Something has to keep a 16 g motor pressed up against the deck of a servo case with at least 3 N, so that it can't rattle. The motor stands on a circuit board, and 1.3 mm below the board lies the flat floor of the bottom cover. Measured from the motor's axis, two soldered tags stick 0.8 mm out of the board at 5.6 mm to either side across the case, and must not be touched; lengthwise there is about 7 mm free each way. The gap varies by a tenth or two between cases, it gets up to 60 °C, and 200,000 sets are built a year.

A moulded rib would either rattle or strain the board when the gap varies by a tenth or two. Soft foam evens that out. The pad is closed-cell foam, 2 mm thick when free, so the 1.3 mm gap squeezes it by 0.7 mm, or 35%. A tenth more or less changes that only to 30 or 40%.

At 12 x 8 mm it has close to 96 mm² of area. I estimate about 5 N from it, or 0.05 MPa, which is above the 3 N asked; how much remains after long heat is to be tested.

The 8 mm goes across the case. Its edges then lie 4 mm from the axis, 1.6 mm short of the tags' centres. Corners of 1 mm radius keep it from peeling. It is blanked from self-adhesive sheet and stuck to the floor, so it stays put while the cover is closed.

The model, in CadQuery:

```python
"""Motor pad."""

import cadquery as cq

PAD_L, PAD_W, PAD_R, PAD_T = 12, 8, 1, 2  # drawn free; squeezed by 35%, the foam holds the motor against the deck with about 5 N

result = (
    cq.Workplane("XY")
    .box(PAD_L, PAD_W, PAD_T, centered=(True, True, False))
    .edges("|Z")
    .fillet(PAD_R)
)
```
